We need the cover that closes the battery bay in the belly of a floor-cleaning robot, 60,000 a year. Datum: the middle of the recess's front edge, y to the rear, heights up from the belly's outer face.

- Recess: 106.7 × 45.7, 2 deep, corner radius 5.35. Inside it the bay's opening is 73.8 wide, from y 3.5 to 42.7.
- Screw bosses at x ±48, y 5.4, their faces at height 4.3 inside 9.2 mm holes. Screws are 2.9 mm, heads 5.5 × 2.4.
- At the rear edge, slots 7.6 wide at x ±44 give access over the 2.5 mm floor. There is free room to height 5 and 3.6 beyond the edge.
- The 195 g pack must rest at height 2.6.

If the robot grounds on a sill, 32 N presses up on the cover. Nothing may stand below the belly. Owners open it perhaps once in the robot's life.

The sill load tests the plate. At 2 mm thick, across the 39.2 mm opening, it sees 32 × 39.2 / 4 = 314 N·mm. Over 73.8 mm of width that is 6.4 MPa, which is low for ABS. Injection moulding suits the volume and forms everything below in one piece.

The plate is 106 × 45, leaving 0.35 mm all round. Two tongues, 6.8 wide, reach about 1.9 mm over the floor at the rear, so only the front needs screws. They stand outside the plate's outline, so the mould reaches their undersides without slides.

At the front, two 8.8 mm cups rise to the boss faces. Each sinks its screw head 0.4 mm inside the belly and leaves 1.5 mm of plastic under it. Three ribs, 0.6 high, bring the pack's seat to 2.6.

CAD program (FreeCAD, mm):

```python
"""Battery hatch, drawn in the robot's coordinates: the brief's datum lies at x 0, y -102.35, z 10."""

import math
import FreeCAD as App
import Part
from FreeCAD import Vector

SIDES = (1, -1)
WALL = 2.5  # large mouldings
DRAFT = 1
CLEAR = 3.3
HEAD = 6.2
Z_BELLY = 10
Z_LEDGE = 14.3
Z_FLOOR = Z_BELLY + WALL
LID_T, Z_CUP = 2, Z_LEDGE  # covers flush with the belly, and the cups for their screw heads
HATCH, HATCH_SCREWS = (-53, 53, -102, -57), [(s * 48, -97) for s in SIDES]
HATCH_TONGUE_X = 44
PACK_W = 37
PACK_Y = -79.3


def tan(degrees):
    return math.tan(math.radians(degrees))


def oblong(x0, x1, y0, y1, z, radius=0):
    if not radius:
        return Part.makePolygon([Vector(x0, y0, z), Vector(x1, y0, z), Vector(x1, y1, z),
                                 Vector(x0, y1, z), Vector(x0, y0, z)])
    r, up = radius, Vector(0, 0, 1)
    return Part.Wire([
        Part.makeLine(Vector(x0 + r, y0, z), Vector(x1 - r, y0, z)),
        Part.makeCircle(r, Vector(x1 - r, y0 + r, z), up, 270, 360),
        Part.makeLine(Vector(x1, y0 + r, z), Vector(x1, y1 - r, z)),
        Part.makeCircle(r, Vector(x1 - r, y1 - r, z), up, 0, 90),
        Part.makeLine(Vector(x1 - r, y1, z), Vector(x0 + r, y1, z)),
        Part.makeCircle(r, Vector(x0 + r, y1 - r, z), up, 90, 180),
        Part.makeLine(Vector(x0, y1 - r, z), Vector(x0, y0 + r, z)),
        Part.makeCircle(r, Vector(x0 + r, y0 + r, z), up, 180, 270),
    ])


def prism(x0, x1, y0, y1, z0, z1, radius=0):
    """The oblong at z0, narrowing by the draft toward z1."""
    by = abs(z1 - z0) * tan(DRAFT)
    start = oblong(x0, x1, y0, y1, z0, radius)
    end = oblong(x0 + by, x1 - by, y0 + by, y1 - by, z1, radius - by if radius else 0)
    return Part.makeLoft([start, end], True, True)


def peg(d, z0, z1, at=(0, 0)):
    """A round of diameter d at z0, narrowing by the draft toward z1."""
    high = z1 - z0
    return Part.makeCone(d / 2, d / 2 - high * tan(DRAFT), high, Vector(*at, z0))


def rod(d, z0, z1, at=(0, 0)):
    return Part.makeCylinder(d / 2, z1 - z0, Vector(*at, z0))


def along(points, x0, x1):
    """An outline in y and z, drawn from x0 to x1."""
    corners = [Vector(x0, y, z) for y, z in points]
    return Part.Face(Part.makePolygon(corners + corners[:1])).extrude(Vector(x1 - x0, 0, 0))


def pair(shape):
    return [shape, shape.mirror(Vector(0, 0, 0), Vector(1, 0, 0))]


def screw_cups(places):
    return [peg(HEAD + 2.6, Z_BELLY + 1, Z_CUP, at) for at in places]


def screw_pockets(places):
    return [shape for at in places for shape in (peg(HEAD, Z_BELLY - 1, Z_CUP - 1.5, at), rod(CLEAR, Z_BELLY, Z_CUP + 1, at))]


top = Z_BELLY + LID_T
hatch = prism(*HATCH, top, Z_BELLY, 5)
y = HATCH[3]  # two tongues hook over the floor
tongues = pair(along([(y - 2, top - 0.5), (y - 1, top - 0.5), (y, top), (y + 0.05, Z_FLOOR + 0.1), (y + 2.2, Z_FLOOR + 0.2), (y + 2.1, Z_FLOOR + 1.8), (y - 1.9, Z_FLOOR + 1.8)],
                     HATCH_TONGUE_X - 3.4, HATCH_TONGUE_X + 3.4))
rib_l = PACK_W - 4
ribs = [prism(x - 0.7, x + 0.7, PACK_Y - rib_l / 2, PACK_Y + rib_l / 2, top - 0.5, top + 0.6) for x in (-24, 0, 24)]  # ribs under the pack
hatch = hatch.fuse(screw_cups(HATCH_SCREWS) + tongues + ribs).removeSplitter()
hatch = hatch.cut(screw_pockets(HATCH_SCREWS)).removeSplitter()

result = hatch
Part.show(result)
```
